Please design the body of a hand lever hoist: it hangs from a hook and carries a rope drum. Datum is the drum axis: x forward, y along the axis, z up.

- Drum: 45 mm radius over its teeth, which lie at y 16 to 24; hub end at y 24.75; 0.25 mm end play.
- Lever arms: one inside, y -24.5 to -19; one outside, y 31.25 to 36.75, 35 mm wide. Stop the outer one at 76° above and 53° below level.
- Drum shaft: two bushes, 14 mm outside, 6 mm long.
- Pawl shaft, 9.9 mm, at x 3.1, z -70.9, loaded with 3.9 kN at y 20.5.
- Spring anchor: 4 mm tail, far side, x 19, z -64.
- Hook shank: M12, upright, x -30.5; 24 mm washer and nut below its seat at z 56.
- Rope guide: on a floor at z -96, M10 bolt at x -10.
- Rating plate, 17 × 46 mm, near side, two 2.3 mm drive screws 39 mm apart.

The rope pulls 4.45 kN; proof is 125%. Outdoor use, light to carry, 3,000 a year.

Two shafts need bores in line through both cheeks, so I make one piece: A356 aluminium, gravity die cast round a core for the window, heat treated to T6 and bored in line. The outside has 1° of draft.

The window is 50 mm wide and the cheeks 6 mm thick. On the far cheek the pawl shaft bears with about 3.4 kN over 9.9 × 6 mm, or 57 MPa. The top bridge is 14 mm deep over the nut. As a simple beam it sees 4,450 × 50 / 4 over 957 mm³, or 58 MPa, well within the alloy.

The window's far top corner is cut 0.5 mm higher, with a 2 mm radius in place of 4 mm. That leaves the teeth 1 mm, or 0.75 mm at the end of the drum's play; without it they would touch there.

Two lugs, 7 mm high, stop the outer arm. Panels sunk 1.2 mm lighten the cheeks, and the lower near one takes the rating plate.

The model, in FreeCAD:

```python
"""Frame."""

import FreeCAD as App
import Part
from FreeCAD import Vector
from math import copysign, cos, radians, sin, tan


def polar(radius, angle):
    return radius * cos(radians(angle)), radius * sin(radians(angle))


HANDLE_TOP = 76
HANDLE_BOTTOM = -53
DRAFT = 1
FRAME_OUT, FRAME_IN = 31, 25  # the cheeks' faces, each side of the middle
FRAME_TOP, FRAME_FOOT = 70, -110.5
LIP, FLOOR, ROOF = 46.5, -96, 56  # the window
FRAME_SIDE = [(-47.5, 76, 0), (-56.5, -12, 60), (-28, -95, 40), (-25.5, -117, 0), (2.5, -117, 0), (33, -61, 30),
              (18, -20, 60), (16, 5, 40), (-1.5, 44, 10), (-1.5, 55, 3), (-16, 76, 0)]
FRAME_FRONT = [(0, FRAME_FOOT, 0), (-FRAME_OUT, FRAME_FOOT + 0.6, 14), (-FRAME_OUT, 54, 10), (-15, FRAME_TOP - 0.3, 10), (0, FRAME_TOP, 0)]
WINDOW = [(FRAME_IN, FLOOR, 8), (FRAME_IN, LIP, 4)]
NUT_POCKET, NUT_POCKET_X = [(FRAME_IN, 30, 0), (FRAME_IN, 44, 4), (15, ROOF, 4)], -16
RELIEF_SIZE, RELIEF_DEPTH, RELIEF_R = 12, 0.5, 2  # in the window's far top corner, where the ratchet's tips pass
FACET_AT, FACET_NORMAL = (-3, -FRAME_OUT, 48), (0.4, -0.6, 0.7)
PANELS = [[(-38, 42, 5), (-42.5, 8, 5), (-11, 8, 4), (-23, 42, 6)], [(-42, -9, 5), (-27, -58.5, 5), (6, -58.5, 4), (-11, -9, 4)]]
PANEL_DEPTH, BOSS_D, BOSS_H, EDGE_R = 1.2, 24, 0.8, 1.5
LUG_SIZE, LUG_H, LUG_AT = (11, 11), 7, 42  # handle stops on the far cheek
HOOK_X, HOOK_HOLE = -30.5, 12.5
BOLT_X, BOLT_HOLE, BOLT_SEAT_D, BOLT_SEAT = -10, 10.5, 18, FRAME_FOOT - 2
BUSH_D = 14
PLATE_AT = (-24, -33.5)
PLATE_TURN = 16
TACK_HOLE = 2.2
TACK_PITCH = 39
ARM_HALF = 17.5
PAWL_BORE = 10
HOLD_R = 71
HOLD_ANGLE = -87.5
HOLD_AT = polar(HOLD_R, HOLD_ANGLE)
ANCHOR_AT = (19, -64)
ANCHOR_TAIL = 4
ANCHOR_HOLE = ANCHOR_TAIL + 0.1


def side(y):
    """A placement across the shafts at y; its z points toward -y."""
    return App.Placement(Vector(0, y, 0), App.Rotation(Vector(1, 0, 0), 90))


def front(x):
    """A placement along the shafts at x; its x runs along y and its z along x."""
    return App.Placement(Vector(x, 0, 0), App.Rotation(Vector(1, 1, 1), 120))


def outline(corners):
    """A closed wire in the XY plane, each corner (x, y, r) rounded to its own radius."""
    points = [Vector(x, y, 0) for x, y, _ in corners]
    rounds = []
    for i, (_, _, r) in enumerate(corners):
        corner = points[i]
        back = (points[i - 1] - corner).normalize()
        ahead = (points[(i + 1) % len(points)] - corner).normalize()
        half = back.getAngle(ahead) / 2
        start = corner + back * (r / tan(half))
        middle = corner + (back + ahead).normalize() * (r / sin(half) - r)
        end = corner + ahead * (r / tan(half))
        rounds.append((start, middle, end))
    edges = []
    for i, (start, middle, end) in enumerate(rounds):
        if corners[i][2]:
            edges.append(Part.Arc(start, middle, end).toShape())
        edges.append(Part.LineSegment(end, rounds[(i + 1) % len(rounds)][0]).toShape())
    return Part.Wire(edges)


def inset(corners, distance):
    """The corners of a counterclockwise outline, moved inward by distance."""
    points = [Vector(x, y, 0) for x, y, _ in corners]
    moved = []
    for i, (_, _, r) in enumerate(corners):
        before = (points[i] - points[i - 1]).normalize()
        after = (points[(i + 1) % len(points)] - points[i]).normalize()
        inward = Vector(-before.y - after.y, before.x + after.x, 0)
        corner = points[i] + inward * (distance / (1 + before.dot(after)))
        turn = before.cross(after).z
        moved.append((corner.x, corner.y, r - copysign(distance, turn) if r else 0))
    return moved


def prism(corners, placement, height, taper=0):
    """The outline extruded along the placement's z, narrowing by the taper angle."""
    base = outline(corners)
    if taper:
        end = outline(inset(corners, abs(height) * tan(radians(taper))))
        end.translate(Vector(0, 0, height))
        solid = Part.makeLoft([base, end], True, True)
    else:
        solid = Part.Face(base).extrude(Vector(0, 0, height))
    solid.Placement = placement
    return solid


def rectangle(x, y, width, height, r):
    """The corners of a rounded rectangle centred at x, y."""
    return [(x + a * width / 2, y + b * height / 2, r) for a, b in ((-1, -1), (1, -1), (1, 1), (-1, 1))]


def both_sides(half):
    return half + [(-a, b, r) for a, b, r in reversed(half) if a]


def rod(d, y0, y1, at=(0, 0)):
    """A cylinder along y."""
    return Part.makeCylinder(d / 2, y1 - y0, Vector(at[0], y0, at[1]), Vector(0, 1, 0))


def tack_places():
    dx, dz = polar(TACK_PITCH / 2, 90 + PLATE_TURN)
    return [(PLATE_AT[0] + k * dx, PLATE_AT[1] + k * dz) for k in (1, -1)]


def frame_window(reach):
    """The room between the cheeks, with the pocket for the hook's nut and the relief for the ratchet."""
    room = prism(both_sides(WINDOW), front(-reach), 2 * reach)
    relief = prism(
        rectangle(FRAME_IN - RELIEF_SIZE / 2, LIP + RELIEF_DEPTH - RELIEF_SIZE / 2, RELIEF_SIZE, RELIEF_SIZE, RELIEF_R),
        front(-reach),
        2 * reach,
    )
    pocket = prism(both_sides(NUT_POCKET), front(-reach), reach + NUT_POCKET_X)
    return room.fuse(relief).fuse(pocket)


def frame_block():
    """The frame's outside, as the die forms it."""
    block = prism(FRAME_SIDE, side(0), FRAME_OUT + 1, DRAFT)
    block = block.common(prism(both_sides(FRAME_FRONT), front(-80), 160))
    cheek = min(block.Faces, key=lambda face: face.CenterOfMass.y)
    edges = [edge for edge in cheek.Edges if abs(edge.tangentAt(edge.FirstParameter).x) < 0.9999]
    block = block.makeFillet(EDGE_R, edges)
    facet = Part.makeBox(400, 400, 200, Vector(-200, -200, 0))
    facet.Placement = App.Placement(Vector(*FACET_AT), App.Rotation(Vector(0, 0, 1), Vector(*FACET_NORMAL)))
    block = block.cut(facet)
    for panel in PANELS:
        block = block.cut(prism(panel, side(-FRAME_OUT), -PANEL_DEPTH, 20))
    block = block.fuse(block.mirror(Vector(0, 0, 0), Vector(0, 1, 0))).removeSplitter()
    boss = Part.makeCone(BOSS_D / 2, BOSS_D / 2 - 0.3, BOSS_H, Vector(0, -FRAME_OUT, 0), Vector(0, -1, 0))
    block = block.fuse(boss)
    block = block.fuse(Part.makeCylinder(BOLT_SEAT_D / 2, 6, Vector(BOLT_X, 0, BOLT_SEAT)))
    for angle, hand in ((HANDLE_TOP, 1), (HANDLE_BOTTOM, -1)):
        lug = prism(
            rectangle(LUG_AT, hand * (ARM_HALF + LUG_SIZE[1] / 2 - 0.05), *LUG_SIZE, 1.5),
            side(FRAME_IN + 1),
            -(FRAME_OUT - FRAME_IN - 1 + LUG_H),
            DRAFT,
        )
        block = block.fuse(lug.rotated(Vector(0, 0, 0), Vector(0, -1, 0), angle))
    return block.removeSplitter()


frame = (
    frame_block()
    .cut(frame_window(70))
    .cut(rod(BUSH_D, -40, 40))
    .cut(rod(PAWL_BORE, -40, 40, HOLD_AT))
    .cut(rod(ANCHOR_HOLE, 0, 40, ANCHOR_AT))
)
for place in tack_places():
    frame = frame.cut(rod(TACK_HOLE, -40, 0, place))
frame = frame.cut(Part.makeCylinder(HOOK_HOLE / 2, 40, Vector(HOOK_X, 0, FRAME_TOP - 20)))
frame = frame.cut(Part.makeCylinder(BOLT_HOLE / 2, 40, Vector(BOLT_X, 0, BOLT_SEAT - 20)))

result = frame.removeSplitter()
Part.show(result)
```
